This is the fixed core of a flooded ROV thruster: it holds motor and shaft in the middle of the nozzle. Use z along the shaft, zero at the nozzle's middle, mm.

- Stator: bore 12, from z = −13 to 9, bonded on
- Two bushes, 7 outside with 11 mm flanges, seated at z = 10 and −26, for a 5 mm shaft at 3,500 rpm; they must line up
- Magnet ring, 35 outside, begins at z = −11; the propeller's skirt, 41 outside and 35.4 inside, reaches back to z = −15
- Nozzle: throat radius 46, with four recesses at 45°, 9.5 wide, floor at radius 50, open aft and closed at z = −11, and a radial 2.9 mm tapping screw in each at z = −16
- Nose cone, 41 across, behind z = −26: two 2.9 mm screws at x = ±12.5
- Motor cable, 6 mm, leaves aft at y = 11.5

Thrust peaks at 57 N either way, torque at 0.55 N·m. Keep sand and fishing line out; let water in. Eight per vehicle, 160 a year.

Hub, stem and four arms come as one PA12 powder print. At 160 a year a mould for this shape wouldn't pay, and nylon doesn't corrode.

The stem is 11.8 mm across, to slip into the stator. One 7 mm bore runs right through and is reamed in a single pass after printing, so both bushes line up. That leaves 2.4 mm of wall.

The arms are 4 mm thick across the flow and 8 to 9 mm deep along the shaft, the way the thrust bends them. At 57 N each takes 14 N. Even as a plain cantilever of 27.5 mm that gives about 12 MPa, roughly a quarter of the material's strength. Their tips widen to 9 mm to fill the nozzle's recesses and take the screws.

The hub is 41 mm across, flush with nose cone and propeller, and a 36 mm spigot centres the cone. A thin lip stands inside the propeller's skirt, so sand and line meet a labyrinth. The cable leaves through a closed round hole of 6.6 mm, which stays 0.5 mm inside the lip. A slot from the side would let the cable be laid in, but it would cut the lip too, and outside the cable a gap 6.6 mm wide and 6 mm deep would let in sand and line. So the cable is threaded through from the front as the stator goes on, and the fitting at its far end comes after that. Water still enters through the 0.8 mm between lip and skirt.

The part in CadQuery (millimetres):

```python
"""Motor base."""

import cadquery as cq

THROAT_R = 46
STRUT_TIP_R, STRUT_TIP_W, STRUT_TIP_Z, STRUT_SCREW_R = 49.8, 9, -16, 52.5
HUB_D, HUB_BACK, HUB_FRONT, SPIGOT_D, SPIGOT_L = 41, -26, -16, 36, 2
STEM_D = 11.8
STEM_END = 10
BUSH_D = 7
STATOR_Z = -13
MAGNET_D = 35
MAGNET_Z = -11
CONE_SCREW_X = 12.5
CONE_SCREW_Z = -33
LEAD_Y = 11.5
LEAD_HOLE_D = 6.6
SIDES = (1, -1)


def annulus(r, width, z, height):
    return cq.Workplane("XY", origin=(0, 0, z)).circle(r + width / 2).circle(r - width / 2).extrude(height)


back = HUB_BACK - SPIGOT_L
root_r, root_z = HUB_D / 2 - 2, HUB_BACK + 4.5
strut = (
    cq.Workplane("YZ", origin=(root_r, 0, root_z))
    .slot2D(8, 4, 90)
    .workplane(offset=THROAT_R - 3 - root_r)
    .center(0, STRUT_TIP_Z - root_z)
    .slot2D(9, 4, 90)
    .loft()
)
tip = [(THROAT_R - 5, 2.5), (THROAT_R - 1, STRUT_TIP_W / 2), (STRUT_TIP_R, STRUT_TIP_W / 2)]
strut = strut.union(
    cq.Workplane("XY", origin=(0, 0, STRUT_TIP_Z))
    .polyline([(r, -w) for r, w in tip] + tip[::-1])
    .close()
    .extrude(5, both=True)
)
strut = strut.cut(cq.Workplane("YZ", origin=(STRUT_SCREW_R, 0, STRUT_TIP_Z)).circle(2.3 / 2).extrude(-10))

base = (
    cq.Workplane("XZ")
    .polyline([(0, HUB_BACK), (7, HUB_BACK), (7, back), (SPIGOT_D / 2 - 0.5, back), (SPIGOT_D / 2, back + 0.5), (SPIGOT_D / 2, HUB_BACK),
               (HUB_D / 2, HUB_BACK), (HUB_D / 2, HUB_FRONT), (8, HUB_FRONT), (8, STATOR_Z), (STEM_D / 2, STATOR_Z),
               (STEM_D / 2, STEM_END - 0.4), (STEM_D / 2 - 0.4, STEM_END), (0, STEM_END)])
    .close()
    .revolve(360, (0, 0, 0), (0, 1, 0))
)
base = base.union(annulus(MAGNET_D / 2 - 1.4, 1.6, HUB_FRONT, 3.5))  # the labyrinth's lip
for angle in (45, 135, 225, 315):
    base = base.union(strut.rotate((0, 0, 0), (0, 0, 1), angle))

# the lead is threaded through from the front, and the lip outside it stays whole
base = base.cut(cq.Workplane("XY", origin=(0, LEAD_Y, back)).circle(LEAD_HOLE_D / 2).extrude(MAGNET_Z - back))
base = base.cut(cq.Workplane("XY", origin=(0, 0, HUB_BACK)).circle(BUSH_D / 2).extrude(STEM_END - HUB_BACK))
base = base.cut(
    cq.Workplane("XY", origin=(0, 0, CONE_SCREW_Z))
    .pushPoints([(s * CONE_SCREW_X, 0) for s in SIDES])
    .circle(2.3 / 2)
    .extrude(15)
)

result = base
```
